Each arm of a ridden multirotor is a thin aluminium cone, and a motor hangs under its end. This piece joins the two.

Datum: the motor's axis and the top of its mounting plate; x points outward along the arm.
- The cone ends at x = -95 with an outside radius of 17 and its centre 17 above the datum. It widens toward the hub at 1.8° a side, with its underside level. The wall is 0.8.
- A weld bead, 5 wide and 0.8 high, runs along its underside. A notch in the top of its end, 5 wide and 6 deep, sets the angle.
- The plate has four M4 threads on a 64 circle at 45°, and a 26 bore.
- A shaft collar, 18 across, turns in the middle; the shaft ends 6 above the plate.
- Three 5 mm leads run just under the datum plane as far as x = -46.
- Thrust is 150 N upward, torque 6.4 N m.
- 16 a year.

A round socket has to become a flat seat within about 100 mm, with a hollow inside. Printing in PA12 powder gives that shape directly.

The nose laps 40 mm over the cone with 0.35 mm for glue. A groove clears the weld bead, and a 4.7 mm key enters the notch, so the motor's axis comes out upright. Beyond the cone the sides and top are about 3.5 mm thick. At x = -75 the thrust gives 150 x 75 / 3,050 = 4 MPa.

The seat is a cross with four ears on the 64 mm circle. Nylon creeps under a tight screw, so each ear has a 6.5 mm hole for a metal sleeve, 14 mm long. The ear stands 14.3 mm high: the washer squeezes it by 0.3 mm and then lands on the sleeve.

A short pilot centres the nose in the plate's bore. A 21 mm recess clears the turning collar, and the underside stays flat to x = -48 for the leads.

The model, in CadQuery:

```python
"""Arm nose. Sleeve over the skin that flattens into the motor seat."""

import math
import cadquery as cq

GLUE = 0.35
CONE_SLOPE = 1.8
SKIN_END, SKIN_R, SKIN_T = 95, 17, 0.8  # the small end: from the motor's axis, and its radius
KEY_W, KEY_L, KEY_PLAY = 5, 6, 0.15  # a key in a notch at each end of a skin keeps the motor's axis upright
BEAD_W, BEAD_H = 5, 0.8  # room for the cone's weld bead in the socket
NOSE_LAP, NOSE_WALL = 40, 3.5
NOSE_ROWS = [  # x from the motor's axis, width, bottom, top, corner radius
    (-135, 41.5, -3.5, 39, 20.5), (-105, 40, -3.5, 37.5, 19.5), (-75, 38, -2.5, 33, 16), (-45, 36, -1, 27, 12),
    (-15, 36, -1, 22, 10), (12, 34, -1, 18, 8), (34, 20, -1, 11, 5)]
NOSE_FLAT = 48  # the seat reaches so far inward
SLEEVE_D, SLEEVE_L, EAR_PROUD = 6, 14, 0.3  # each washer squeezes its ear down onto a metal sleeve, which takes the rest of the preload
EAR_D = 12
EAR_H = SLEEVE_L + EAR_PROUD
SHAFT_TOP = 12
PILOT_D = 26
CROSS_T, CROSS_ARM, CROSS_HUB, CROSS_PCD, CROSS_FILLET = 6, 13, 40, 64, 5
CROSS_SPAN = CROSS_PCD + CROSS_ARM


def rounded(x, u0, u1, v0, v1, corner):
    """The outline of a section across the arm at x."""
    centre = (x, (u0 + u1) / 2, (v0 + v1) / 2)
    wire = cq.Workplane("YZ", origin=centre).rect(u1 - u0, v1 - v0).val()
    return wire.fillet2D(corner, wire.Vertices())


CONE = cq.Location((-SKIN_END, 0, SKIN_R), (0, CONE_SLOPE, 0))  # the skin's small end, seen from the motor seat


def cone_r(x):
    """The skin's outer radius; x is 0 at its small end and negative toward the hub."""
    return SKIN_R - x * math.tan(math.radians(CONE_SLOPE))


def along_cone(place, x0, x1, inner, outer, width, turn=0):
    """A strip on top of the arm's cone, or turned to its underside; inner and outer count from the skin's outer face."""
    corners = [(x0, cone_r(x0) + inner), (x1, cone_r(x1) + inner), (x1, cone_r(x1) + outer), (x0, cone_r(x0) + outer)]
    plane = cq.Plane(place * cq.Location((0, 0, 0), (1, 0, 0), 90 + turn))
    return cq.Workplane(plane).polyline(corners).close().extrude(width / 2, both=True)


def cross():
    body = cq.Workplane("XY").circle(CROSS_HUB / 2).extrude(CROSS_T)
    for turn in (45, -45):
        body = body.union(cq.Workplane("XY").slot2D(CROSS_SPAN, CROSS_ARM, turn).extrude(CROSS_T))
    armpits = body.edges("|Z").filter(
        lambda e: math.hypot(e.Center().x, e.Center().y) < CROSS_HUB / 2 + 0.01 and abs(e.Center().y) > 0.01)
    return armpits.fillet(CROSS_FILLET)


nose = cq.Workplane(obj=cq.Solid.makeLoft([rounded(x, -w / 2, w / 2, z0, z1, r) for x, w, z0, z1, r in NOSE_ROWS]))
nose = nose.cut(
    cq.Workplane("XY", origin=(0, 0, -10)).box(2 * NOSE_FLAT, 2 * NOSE_FLAT, 10, centered=(True, True, False)))
nose = nose.union(cross())

ears = cq.Workplane("XY").polarArray(CROSS_PCD / 2, 45, 360, 4)
nose = nose.union(ears.circle(EAR_D / 2).extrude(EAR_H))
sleeves = cq.Workplane("XY").polarArray(CROSS_PCD / 2, 45, 360, 4)
nose = nose.cut(sleeves.circle(SLEEVE_D / 2 + 0.25).extrude(1.5 * EAR_H, both=True))

# pilot in the mounting plate's bore
pilot = cq.Workplane("XY").circle((PILOT_D - 0.3) / 2).extrude(-2).faces("<Z").edges().chamfer(0.5)
nose = nose.union(pilot)
# room for the shaft collar
nose = nose.cut(cq.Workplane("XY", origin=(0, 0, -2)).circle((PILOT_D - 5) / 2).extrude(SHAFT_TOP - CROSS_T + 4))

throat = (-SKIN_END - 2, 2 * SKIN_R, 0, 2 * SKIN_R, SKIN_R - 0.5)
nose = nose.cut(cq.Workplane(obj=cq.Solid.makeLoft(
    [rounded(x, NOSE_WALL - w / 2, w / 2 - NOSE_WALL, NOSE_WALL, z1 - NOSE_WALL, r - NOSE_WALL - 1)
     for x, w, _, z1, r in (throat, *NOSE_ROWS[2:5])])))

mouth = cone_r(-NOSE_LAP) + GLUE
socket = [(-NOSE_LAP - 2, 0), (0, 0), (0, SKIN_R + GLUE), (-NOSE_LAP + 1.5, mouth - 0.05), (-NOSE_LAP - 2, mouth + 1)]
nose = nose.cut(cq.Workplane(cq.Plane(CONE)).polyline(socket).close().revolve(360, (0, 0), (1, 0)))
nose = nose.cut(along_cone(CONE, -NOSE_LAP - 2, 0, -1, GLUE + BEAD_H, BEAD_W, 180))
nose = nose.union(along_cone(CONE, 0.5 - KEY_L, 1, -2 * SKIN_T, 1, KEY_W - 2 * KEY_PLAY))

result = nose
```
